- Clamps a stack of two bearing inner rings, shims and a gear hub on the hollow output shaft of an exoskeleton joint.
- Shaft: M28 × 1 thread, which ends 7 mm above the top bearing's face.
- Bearing: the inner ring's face is 30 mm inside and 38 mm outside; the seal and outer ring beyond it must not be touched.
- It also carries the magnetic ring of an absolute angle sensor: 36 mm bore, 44 outside, 3.5 high. The ring's underside lies 3 mm above the bearing's face, concentric with the shaft. It is bonded on.
- A fixed lid surrounds the nut with a 49 mm opening.
- The joint swings both ways under up to 125 N m, near grease.
- Tightened from above, before the ring goes on.
- 400 a year.

A magnetic sensor ring sits directly on this nut, so plain steel could disturb its field. I use stainless 303, which is nearly non-magnetic and turns well.

The nut is turned in one piece with a 38 mm collar, 3 mm high. The collar's top is the ring's seat, and the 36 mm diameter above it centres the ring. A total height of 6.5 mm brings the nut level with the ring's top and keeps it within the 7 mm of shaft.

Underneath, a 1 mm chamfer reduces the contact face to 36 mm, so the nut presses on the inner ring alone.

A hexagon would spoil the round seat. Instead a slot 5 wide and 2 deep crosses the top face, and a two-pronged spanner turns the nut from above.

Nothing in the nut's form locks it, and a joint that swings both ways could work it loose. It therefore goes on with medium threadlocker, after both threads have been cleaned of grease.

CAD program (CadQuery, mm):

```python
"""Lock nut. Clamps both inner rings and the wheel; its collar seats the sensor's ring."""

import cadquery as cq

LEAD_IN = 0.5
NUT_THREAD = 28
NUT_D, NUT_H, NUT_COLLAR_D, NUT_COLLAR, NUT_SLOT = 36, 6.5, 38, (1, 3), (5, 2)

bore, (low, high) = NUT_THREAD / 2, NUT_COLLAR
slot_width, slot_depth = NUT_SLOT

result = (
    cq.Workplane("XZ")
    .polyline([(bore, 0), (NUT_COLLAR_D / 2 - low, 0), (NUT_COLLAR_D / 2, low), (NUT_COLLAR_D / 2, high), (NUT_D / 2, high),
               (NUT_D / 2, NUT_H - LEAD_IN), (NUT_D / 2 - LEAD_IN, NUT_H), (bore, NUT_H)])
    .close()
    .revolve(360, (0, 0), (0, 1))
    .copyWorkplane(cq.Workplane("XY", origin=(0, 0, NUT_H)))
    .rect(NUT_COLLAR_D, slot_width)
    .cutBlind(-slot_depth)
)
```
